- Sets how tightly a laboratory tap's plug is drawn into its barrel. The user adjusts it with two fingers.
- Datum: the face that meets the O-ring.
- O-ring: 10 × 3, squeezed by 0.5 mm against this face.
- Tail: M10 × 1.5 in PTFE, ending 7 mm beyond the datum when new.
- Torque: up to about 0.27 N m, by hand, often with wet gloves.
- Diameter: 25 mm at most.
- It doesn't touch the sample, but meets splashes, 0 to 110 °C, and the autoclave when taken off.
- Yearly need: 3,000.

Fingers must set a small torque finely and without a tool. The nut is PP, injection moulded on an unscrewing core that forms the M10 × 1.5 thread.

At 6.5 mm thick it has a little over four turns of thread and leaves 0.5 mm of the tail showing. The last third of a turn gives the O-ring its 0.5 mm of squeeze. The inner face is flat from 10.8 to 17 mm, so it backs the ring's contact circle of 13 mm with room for the ring to spread.

Outside it is 19 mm across, with eight flutes 0.7 mm deep for wet fingers. They run along the axis and, like the rim, have 1 degree of draft, so the mould opens without slides. A 0.4 mm chamfer leads the thread onto the tail.

CAD program (CadQuery, mm):

```python
"""Nut."""

from math import radians, tan
import cadquery as cq

TAIL_D = 10
NUT_D, NUT_T, NUT_EDGE, NUT_FLUTES, FLUTE_D, FLUTE_DEPTH = 19, 6.5, 1, 8, 7, 0.7
DRAFT = 1

lean = NUT_T * tan(radians(DRAFT))
nut = (
    cq.Workplane("XZ")
    .polyline([(TAIL_D / 2, 0.4), (TAIL_D / 2 + 0.4, 0), (NUT_D / 2 - NUT_EDGE, 0), (NUT_D / 2, NUT_EDGE),
               (NUT_D / 2 - lean, NUT_T), (TAIL_D / 2, NUT_T)])
    .close()
    .revolve(360, (0, 0, 0), (0, 1, 0))
    .faces(">Z")
    .edges(cq.selectors.RadiusNthSelector(-1))
    .fillet(NUT_EDGE)
)
flutes = (
    cq.Workplane("XY")
    .polarArray(NUT_D / 2 - FLUTE_DEPTH + FLUTE_D / 2, 180 / NUT_FLUTES, 360, NUT_FLUTES)
    .circle(FLUTE_D / 2)
    .extrude(NUT_T, taper=-DRAFT)
)

result = nut.cut(flutes)
```
